Each of the four track wheels of a duct robot is open on its outer face, and this cap closes it, keeps dust out and stops the belt from walking off; a workshop must be able to take it off without undoing screws. Measured from that face, the wheel offers a bore of 58.6 mm, 4.5 mm deep, widening to 59.4 mm at its mouth, with a detent of 58.9 mm diameter and 1.5 mm width centred 2.2 mm down. Round the bore, 24 gaps for the belt's teeth open on the same face, each of 2.6 mm radius about a point 33.3 mm from the axis; where the belt has left the wheel, the robot's side cover keeps 36 mm from the axis. The belt's land passes over the cap at radius 33.3 mm and its teeth reach in to radius 30.9 mm, on the two front wheels a driving bar 53 mm long turns with the wheel and stands 0.8 mm proud of the face, and nothing may project more than 3 mm; 800 are needed a year.

An O-ring can both hold and seal the cap, so there are no screws to lose. The spigot is 58.5 mm in diameter and carries a 56 × 1.5 mm ring in a groove of 56.4 mm. In the wheel's detent the ring has 1.25 mm of room, so it stays squeezed by a sixth; on the way in it has only 1.1 mm, which gives the snap. To take the cap off, a 2.5 mm screwdriver goes in beside the side cover and into a tooth gap, which the flange overhangs by 2.3 mm, and levers the flange up.

The flange is 66 mm across. That overlaps the belt's teeth by 2.1 mm and stays 0.3 mm under its land. It is 2 mm thick, hollowed to a 1 mm skin, which clears the driving bar by 0.2 mm. The spigot's 54 mm bore clears the bar's ends by 0.5 mm.

Everything is round, so the cap is turned from 6061: spigot first, then the outer face, held by the spigot in soft jaws. Black anodising resists scuffs.

CAD program (FreeCAD, mm):

```python
"""Wheel cap."""

import FreeCAD as App
import Part
from FreeCAD import Vector

LEAD_IN = 0.3
CAP_D, CAP_T = 66, 2
CAP_SKIN, CAP_SEAT_D, CAP_PLAY, CAP_SPIGOT_L, CAP_SPIGOT_BORE = 1, 58.6, 0.1, 4.2, 54
CAP_RING_AT = 2.2
CAP_GROOVE = (56.4, 2)


def half_section(corners):
    """What a turned piece is revolved from: corners are (diameter, z)."""
    points = [Vector(d / 2, 0, z) for d, z in corners]
    return Part.Face(Part.makePolygon(points + points[:1]))


def cap_section():
    d, c, inside = CAP_SEAT_D - CAP_PLAY, LEAD_IN, CAP_T - CAP_SKIN
    return [(0, inside), (CAP_SPIGOT_BORE, inside), (CAP_SPIGOT_BORE, -CAP_SPIGOT_L), (d - 2 * c, -CAP_SPIGOT_L), (d, c - CAP_SPIGOT_L), (d, 0), (CAP_D, 0), (CAP_D, CAP_T - 0.6), (CAP_D - 1.2, CAP_T), (0, CAP_T)]


cap = half_section(cap_section()).revolve(Vector(0, 0, 0), Vector(0, 0, 1), 360)

groove_d, groove_w = CAP_GROOVE
groove_base = Vector(0, 0, -CAP_RING_AT - groove_w / 2)
groove = Part.makeCylinder(CAP_D / 2, groove_w, groove_base).cut(
    Part.makeCylinder(groove_d / 2, groove_w, groove_base)
)
cap = cap.cut(groove)

result = cap
Part.show(result)
```
